An open cage roller crumbles soil behind a cultivator. Seven flat bars form the cage, and this ring holds them at mid-length; there is no axle here.

- Each bar is 32 x 6 mm and stands on edge, its width pointing at the roller's axis.
- In the ring's plane the bars' middles lie at 103 mm radius, equally spaced. Each crosses the plane askew by 3°.
- The next rings are 305 mm away on both sides.
- The bars must stand well out of the ring to bite, and soil must be able to fall through the cage.
- The ground can put 1,200 N on one bar.
- Abrasive wet soil.

One per roller, 400 a year.

The ring must hold the bars and otherwise stay out of the soil's way, so it is a flat hoop: 205 mm outside, 160 mm inside, 8 mm thick.

Seven notches open outwards, so that the bars drop in from outside. Each is 15.5 mm deep and takes about half the bar's width. The other 16.5 mm stands out to bite. Under each notch 7 mm of ring remains, and the bar's inner edge rests on the notch's floor, so ground load presses the bar into its seat.

A 6 mm bar crossing 8 mm of plate at 3° needs 6.4 mm. The notch is 7 mm wide, which leaves about half a millimetre for fitting before welding.

The material is S235 plate, which welds easily to the bars. Laser cutting makes the outline and all the notches in one go, with no tooling. The ring is coated with the finished cage.

The part in FreeCAD (millimetres):

```python
"""Middle ring."""

import FreeCAD as App
import Part
from FreeCAD import Vector

PLATE = 8
BARS = 7
BAR_W = 32
BAR_R = 103
RING_D = 205
RING_BORE = 160
NOTCH_W = 7

notch = Part.makeBox(
    BAR_W, NOTCH_W, PLATE, Vector(BAR_R - BAR_W / 2, -NOTCH_W / 2, -PLATE / 2)
)
notches = [
    notch.rotated(Vector(0, 0, 0), Vector(0, 0, 1), i * 360 / BARS)
    for i in range(BARS)
]

base = Vector(0, 0, -PLATE / 2)
piece = Part.makeCylinder(RING_D / 2, PLATE, base)
piece = piece.cut(Part.makeCylinder(RING_BORE / 2, PLATE, base))
piece = piece.cut(notches)

result = piece
Part.show(result)
```
